What the user holds for hours on end is the handle of a hand corn sheller, and that is your part. It turns on a fixed steel pin, 12 mm in diameter, that stands out 109 mm from a 19 mm boss on the crank wheel and ends in a 16 mm head. The handle must spin freely between boss and head, so that it does not rub the palm. It should suit a bare or gloved adult hand and keep the hand from sliding against the wheel. The push is up to 50 N. It gets sweat, dust and damp, and no oil. We build 4,000 machines a year, with one handle each.

Beech is pleasant to hold, turns cleanly and runs dry on steel at this load: 50 N over 12 × 108 mm is only 0.04 MPa. The grain lies along the axis, and varnish keeps out sweat and damp.

The length is 108 mm, which leaves 1 mm of end play on the pin. The bore is 12.5 mm, which gives 0.5 mm of play and lets the wood swell a little.

The profile is three smooth arcs. A 23 mm collar next to the wheel stops the hand, a 19 mm waist takes thumb and forefinger, and a belly of about 25 mm fills the palm. From there it tapers to 16 mm, flush with the pin's head. That end is the weak spot, with only 1.75 mm of wood round the bore; the head covers it. The bore is drilled from both ends, and the outside is then turned true to it.

CAD program (CadQuery, mm):

```python
"""Grip."""

import math

import cadquery as cq

GRIP_LINE = [(11.5, 0), (10.5, 14), (10.5, 42), (8, 108)]  # radius and length at the ends of its three arcs
GRIP_L = GRIP_LINE[-1][1]
GRIP_BORE = 12.5

# The collar's arc starts parallel to the axis
(r0, z0), (r1, z1) = GRIP_LINE[:2]
collar_r = ((r0 - r1) ** 2 + (z1 - z0) ** 2) / (2 * (r0 - r1))
half_angle = math.asin((z1 - z0) / collar_r) / 2
collar_mid = (
    r0 - collar_r * (1 - math.cos(half_angle)),
    z0 + collar_r * math.sin(half_angle),
)

# Collar, waist and belly of the grip
result = (
    cq.Workplane("XZ")
    .moveTo(*GRIP_LINE[0])
    .threePointArc(collar_mid, GRIP_LINE[1])
    .tangentArcPoint(GRIP_LINE[2], relative=False)
    .tangentArcPoint(GRIP_LINE[3], relative=False)
    .lineTo(GRIP_BORE / 2, GRIP_L)
    .lineTo(GRIP_BORE / 2, 0)
    .close()
    .revolve(360, (0, 0, 0), (0, 1, 0))
)
```
